Floor of a gantry's electrical cabinet, 40 a year. Datum: middle of its underside; x across, y along, z up.

- Rests on two bars 60 wide, along x at y -380 and 120, with M8 threads at x ±110.
- A hood slips over it: inside x ±143, y ±478, lower edge at z 80. Its M5 screws are at z 90: on the +x side at y ±400, on the -y end at x ±120.
- Units, 6 kg in all, on pairs of M5 screws: x ±72 at y 330 and 220; ±89.5 at 65 and 10; ±52 at -60; ±62 at -130; ±57 at -190. M5 earth stud at (-105, -60).
- Circuit board: M3 at x ±45, y -290 and -230.
- Cable grommets for 50 mm holes in both ends: x 0 and ±90, z 36.
- 120 W of heat leaves by a fan at the +y end. Workshop air, some dust.

A shallow tray does this in one piece, with a filter mat against the dust: laser-cut from 3 mm DC01 sheet, with four walls bent up to 100 mm. It measures 285 x 955 outside, so the hood clears it by 0.5 mm on every side. At 286 mm its long sides would have no gap at all: paint on the four faces takes about 0.3 mm and the bends vary too, so the hood would jam. The hood laps the top 20 mm.

The sheet is thinner than an M5 screw's diameter, so the units, earth stud and hood get 7.1 mm holes for rivet nuts. The board's M3 screws find six turns of thread in 3 mm and are tapped directly. Four 9 mm holes take the M8 screws into the bars.

Air comes in through sixteen slots of 80 x 8 in the floor, at the end away from the fan, so it passes all the units. One support bar covers half of them. The eight that stay open give 5,000 mm². For a rise of 10 K, 120 W needs 0.01 m³/s, or 2 m/s through them.

Through bare slots the fan would draw the workshop's dust over live terminals and hot braking resistors. They are covered by a filter mat of 190 x 150 mm, in a frame glued to the floor that holds it 5 mm above the slots, so that the air spreads over the whole mat. The frame is 200 x 160 mm outside, and clears the heads of the M8 screws by 3.5 mm. The fan would also suck dust in past the mat: through the grommets, the tray's four corners, which the bends leave 4 mm open, and the gap at the hood's lap. So the grommets are sealed round their cables with mastic, and empty ones plugged; the corners are filled with mastic too, and tape round the hood's lower edge closes the lap. The model below is the bare tray, to which mat, frame, mastic, plugs and tape are fitted.

CAD program (build123d, mm):

```python
"""Cabinet base."""

import math
from build123d import *

RIGHT, BACK, UP = Vector(1, 0, 0), Vector(0, 1, 0), Vector(0, 0, 1)
LEFT = -RIGHT
DOWN = -UP
PITCH = {3: 0.5, 4: 0.7, 5: 0.8, 6: 1, 8: 1.25, 10: 1.5, 12: 1.75, 16: 2, 20: 2.5, 24: 3}
CLEAR = {3: 3.4, 4: 4.5, 5: 5.5, 6: 6.6, 8: 9, 10: 11, 12: 13.5, 16: 17.5}
RIVET_HOLE = {4: 6.1, 5: 7.1, 6: 9.1}
THROUGH = 1200
SKIN = 2  # covers and panels
BOARD_HOLES = (90, 60)
LARGE_GROMMET = 50
DEVICE_EAR = 14
INVERTER, SUPPLY, CONTACTOR, SAFETY_RELAY = (130, 90, 150), (110, 55, 115), (90, 55, 95), (100, 25, 115)
CABINET = (290, 960, 320)
CABINET_WALL = 100
CABINET_LAP = 20
OUTRIGGER_YS = (-380, 120)
CABINET_INSIDE = CABINET[1] / 2 - SKIN - 0.5
RESISTOR = (165, 40, 40)
GANTRY_DEVICES = (
    *(("Inverter", INVERTER, 0, y) for y in (330, 220)), *(("Braking resistor", RESISTOR, 0, y) for y in (65, 10)),
    ("Motor starter", CONTACTOR, 0, -60), ("Power supply", SUPPLY, 0, -130), ("Safety relay", SAFETY_RELAY, 0, -190))
GANTRY_BOARD_Y = -260
CABINET_VENTS_Y = -385
CABINET_EARTH = (-105, -60)
CABINET_ENTRIES = (90, 36)


def pm(half, about=0):
    return about - half, about + half


def spaced(count, pitch, about=0):
    return tuple(about + (k - (count - 1) / 2) * pitch for k in range(count))


def grid(xs, ys, zs):
    """Every point with one of these x, y and z."""
    xs, ys, zs = (v if isinstance(v, tuple) else (v,) for v in (xs, ys, zs))
    return [Vector(x, y, z) for x in xs for y in ys for z in zs]


def bosses(points, d, length, way=UP, mode=Mode.ADD):
    with Locations(*[Plane(point, z_dir=way) for point in points]):
        Cylinder(d / 2, length, align=(Align.CENTER, Align.CENTER, Align.MIN), mode=mode)


def holes(points, d, way=DOWN, depth=None):
    """Holes from these mouths, or through everything on their line."""
    if not depth:
        points, depth = [point - way * THROUGH for point in points], 2 * THROUGH
    bosses(points, d, depth, way, Mode.SUBTRACT)


def tapped(points, size, way=DOWN, depth=None):
    """Metric threads at their major diameter; a blind one is drilled three pitches deeper."""
    holes(points, size, way, depth)
    if depth:
        holes(points, round(size - PITCH[size] + 0.01, 1), way, depth + 3 * PITCH[size])


def plate(corners, thickness, plane=Plane.XY, r=0, mode=Mode.ADD):
    with BuildSketch(plane, mode=Mode.PRIVATE) as outline:
        Polygon(*corners, align=None)
        if r:
            fillet(outline.vertices(), r)
    extrude(outline.sketch, thickness, dir=plane.z_dir, mode=mode)


def folded(corners, flanges, t, plane=Plane.XY):
    """Bent sheet: a flat face with anticlockwise corners, and on edge k a flange whose straight legs are flanges[k], each folded up by 90 degrees."""
    r = bend_radius(t)
    plate(corners, t, plane)
    for k, legs in flanges.items():
        a, b = (plane.from_local_coords(c) for c in (corners[k], corners[(k + 1) % len(corners)]))
        along = (b - a).normalized()
        strip((0, t / 2), 0, [step for leg in legs for step in ((90, r), leg)], t, (b - a).length, Plane(b, x_dir=along.cross(plane.z_dir), z_dir=-along))


def strip(start, heading, steps, t, width, plane):
    """A bent strip along its mid-line: straight lengths, and bends (degrees to the left, inside radius)."""
    here, ahead, sides = Vector(*start), RIGHT.rotate(Axis.Z, heading), []
    rim = lambda: [here + UP.cross(ahead) * s for s in pm(t / 2)]
    sides.append(rim())
    for step in steps:
        before = rim()
        if isinstance(step, tuple):
            angle, r = step
            pivot = Axis(here + UP.cross(ahead) * math.copysign(r + t / 2, angle), UP)
            swung = lambda point, by: pivot.position + (point - pivot.position).rotate(Axis.Z, by)
            sides += [[point, swung(point, angle / 2), swung(point, angle)] for point in before]
            here, ahead = swung(here, angle), ahead.rotate(Axis.Z, angle)
        else:
            here += ahead * step
            sides += zip(before, rim())
    with BuildSketch(plane, mode=Mode.PRIVATE) as section:
        with BuildLine():
            for points in (*sides, rim()):
                Line(*points) if len(points) == 2 else ThreePointArc(*points)
        make_face()
    extrude(section.sketch, width, dir=plane.z_dir)


def bend_radius(t):
    return t if t < 5 else 1.5 * t


def tray(xs, ys, walls, t=SKIN, plane=Plane.XY):
    """A sheet with outside sizes xs by ys, and walls of these outside heights at its front, right, back and left."""
    bend = bend_radius(t) + t
    front, right, back, left = (bend if wall else 0 for wall in walls)
    x0, x1, y0, y1 = xs[0] + left, xs[1] - right, ys[0] + front, ys[1] - back
    folded([(x0, y0), (x1, y0), (x1, y1), (x0, y1)], {k: [wall - bend] for k, wall in enumerate(walls) if wall}, t, plane)


def device_holes(size, z=0):
    return grid(pm(size[0] / 2 + DEVICE_EAR / 2), 0, z)


def layout_holes(layout, z=0):
    return [point + Vector(x, y) for _, size, x, y in layout for point in device_holes(size, z)]


def board_holes(z=0):
    return grid(pm(BOARD_HOLES[0] / 2), pm(BOARD_HOLES[1] / 2), z)


def cabinet_bolts(y, z):
    return grid(pm(110), y, z)


def cabinet_screws(x):
    return grid(x, pm(CABINET[1] / 2 - 80), CABINET_WALL - CABINET_LAP / 2)


def cabinet_end_screws(y):
    return grid(pm(CABINET[0] / 2 - 25), y, CABINET_WALL - CABINET_LAP / 2)


with BuildPart() as base:
    tray(pm(CABINET[0] / 2 - SKIN - 0.5), pm(CABINET_INSIDE), [CABINET_WALL] * 4, 3)  # 0.5 clear of the hood on every side
    holes(cabinet_bolts(OUTRIGGER_YS, 0), CLEAR[8])
    holes(layout_holes(GANTRY_DEVICES) + grid(*CABINET_EARTH, 0), RIVET_HOLE[5])
    tapped([p + BACK * GANTRY_BOARD_Y for p in board_holes()], 3)
    holes(cabinet_screws(CABINET[0] / 2), RIVET_HOLE[5], LEFT, 10)
    holes(cabinet_end_screws(-CABINET_INSIDE), RIVET_HOLE[5], BACK, 10)
    holes(grid(spaced(3, CABINET_ENTRIES[0]), 0, CABINET_ENTRIES[1]), LARGE_GROMMET, BACK)
    with BuildSketch(), Locations((0, CABINET_VENTS_Y)), GridLocations(90, 16, 2, 8):  # the filter mat's frame is glued round these
        SlotOverall(80, 8)
    extrude(amount=3, mode=Mode.SUBTRACT)

result = base.part
```
